Background: a gripper's cylinder is closed at its lower end by one part, which also guides the piston rod and seats the closing spring. Heights are from its underside.

Requirements:
- Rod 7.97 mm, sliding 21.2 mm, sealed by a lip seal 8 × 14 × 4 with a 1 mm wiper below. The seal must be renewable.
- A 10 mm neck around the rod's foot rises to 10.1 mm; the crosshead around it stops against the underside.
- Cylinder bore 28.8 mm, sealed by an O-ring 26 × 1.5 at 3.0 mm.
- It is held between two housings in a seat of 31.5 mm, 1.55 mm high.
- Spring: inside diameter 22.4 mm, foot at 4.7 mm, 141 N at most.
- Rubber bumper 18 × 3 mm with an 11 mm hole, to be squeezed 0.3 mm by the piston, whose underside comes down to 28.98 mm.
- Air at 6.5 bar, greased. 1,000 a year.

A steel rod slides here in grease, so the whole part is phosphor bronze and needs no separate bearing. It is turned; guide bore, spigot and collar come from one chucking, which keeps the rod square to the cylinder.

From below, a 14.2 mm hole, 10.4 mm deep, takes the crosshead's neck. Above it the seal snaps in over a lip of 12.4 mm and can be hooked out again. The rest of the height is the rod's guide, about 12 mm long, or one and a half rod diameters.

A collar of 31.3 × 1.45 mm lies in the housing seat with 0.1 mm to spare, and the spring keeps it down until the crosshead meets the underside. There the spring's force comes back up through the piston, rod and crosshead and cancels itself. Closing air still holds the collar down, with 23 N at 6.5 bar, as it presses on 28.8 mm here and on only 28 mm at the piston. Without air the collar can lift by that 0.1 mm; the O-ring, then 3.1 mm above the seat's floor, is still in the bore. The spring is centred by a 22 mm step, 1.7 mm high; above that the hub narrows to 18 mm and stays clear of the coils.

The hub ends at 26.28 mm, which gives the 3 mm bumper its 0.3 mm squeeze. A 10.8 mm tip centres the bumper and adds 2 mm to the guide, still 0.7 mm below the piston.

The part in OpenSCAD (millimetres):

```openscad
// Guide bush.

$fn = 96;
eps = 0.01;

Z_JOINT = 58;
EDGE = 0.3;
LEAD = 0.5;
BORE_H = 48.8;
RELIEF_D = 28.8;
// takes the guide bush's collar and, over it, the cylinder housing's register
COLLAR_SEAT_D = 31.5;
COLLAR_SEAT_H = 7.7;
COLLAR_H = 1.45;
Z_BUSH = Z_JOINT - COLLAR_SEAT_H;
PIVOT_X = 22;
OVERCLOSE = 2;
OPENING = 90;
CRANK_R = 9.5;
CRANK_ANGLE = 114;
LINK_L = 12.55;
PIN_X = 6;

// At this jaw angle: the height of the crosshead's pins over the pivots.
function toggle(opening) =
    let (crank = CRANK_ANGLE + opening,
         slope = acos((PIVOT_X + CRANK_R * cos(crank) - PIN_X) / LINK_L))
    CRANK_R * sin(crank) - LINK_L * sin(slope);

PIN_RISE = toggle(-OVERCLOSE);
STROKE = PIN_RISE - toggle(OPENING);
PISTON_GAP = 0.3;  // to the floor of the bore
Z_PISTON = Z_JOINT + BORE_H - PISTON_GAP;
PISTON_H = 6;
ROD_SIZE = 8;
SPRING_PILOT_D = 22;
BUMPER_D = 18;
BUMPER_HOLE = 11;
BUMPER_T = 3;
BUMPER_SQUEEZE = 0.3;
COLLAR_D = COLLAR_SEAT_D - 0.2;
SPIGOT_D = RELIEF_D - 0.05;
SPRING_SEAT = 4.7;
PILOT_H = 1.7;
HUB_D = BUMPER_D;
BUSH_RING_ROOT = 26.4;
BUSH_RING_Z = 3;
BUSH_RING_GROOVE = 2;
HUB_TOP = round((Z_PISTON - PISTON_H - STROKE - BUMPER_T + BUMPER_SQUEEZE - Z_BUSH) * 100) / 100;
// centres the bumper, and lengthens the guide
BUSH_TIP_D = BUMPER_HOLE - 0.2;
BUSH_TOP = HUB_TOP + 2;
ROD_SEAL_OD = 14;
ROD_SEAL_Z = 11.6;
ROD_SEAL_GROOVE = 4.5;
// the seal snaps in over this lip, and is hooked out to renew it
SEAL_LIP_D = 12.4;
SEAL_LIP_T = 1.2;
NECK_ROOM_D = ROD_SEAL_OD + 0.2;

ring_foot = BUSH_RING_Z - BUSH_RING_GROOVE / 2;
ring_top = BUSH_RING_Z + BUSH_RING_GROOVE / 2;
pilot_top = SPRING_SEAT + PILOT_H;

// A hole upwards from z = 0, with a chamfered mouth.
module sunk_hole(d, depth, edge = EDGE) {
    translate([0, 0, -eps])
        cylinder(d = d, h = depth + eps);
    translate([0, 0, -eps])
        cylinder(r1 = d / 2 + edge + eps, r2 = d / 2, h = edge + eps);
}

module section() {
    polygon([
        [0, 0],
        [COLLAR_D / 2 - EDGE, 0],
        [COLLAR_D / 2, EDGE],
        [COLLAR_D / 2, COLLAR_H],
        [SPIGOT_D / 2, COLLAR_H],
        [SPIGOT_D / 2, ring_foot],
        [BUSH_RING_ROOT / 2, ring_foot],
        [BUSH_RING_ROOT / 2, ring_top],
        [SPIGOT_D / 2, ring_top],
        [SPIGOT_D / 2, SPRING_SEAT - EDGE],
        [SPIGOT_D / 2 - EDGE, SPRING_SEAT],
        [SPRING_PILOT_D / 2, SPRING_SEAT],
        [SPRING_PILOT_D / 2, pilot_top - EDGE],
        [SPRING_PILOT_D / 2 - EDGE, pilot_top],
        [HUB_D / 2, pilot_top],
        [HUB_D / 2, HUB_TOP - EDGE],
        [HUB_D / 2 - EDGE, HUB_TOP],
        [BUSH_TIP_D / 2, HUB_TOP],
        [BUSH_TIP_D / 2, BUSH_TOP - EDGE],
        [BUSH_TIP_D / 2 - EDGE, BUSH_TOP],
        [0, BUSH_TOP]
    ]);
}

module bush() {
    difference() {
        rotate_extrude()
            section();
        sunk_hole(NECK_ROOM_D, ROD_SEAL_Z - SEAL_LIP_T);
        translate([0, 0, ROD_SEAL_Z - SEAL_LIP_T])
            sunk_hole(SEAL_LIP_D, SEAL_LIP_T + eps, LEAD);
        translate([0, 0, ROD_SEAL_Z])
            cylinder(d = ROD_SEAL_OD, h = ROD_SEAL_GROOVE);
        translate([0, 0, ROD_SEAL_Z + ROD_SEAL_GROOVE])
            sunk_hole(ROD_SIZE, BUSH_TOP);
    }
}

bush();
```
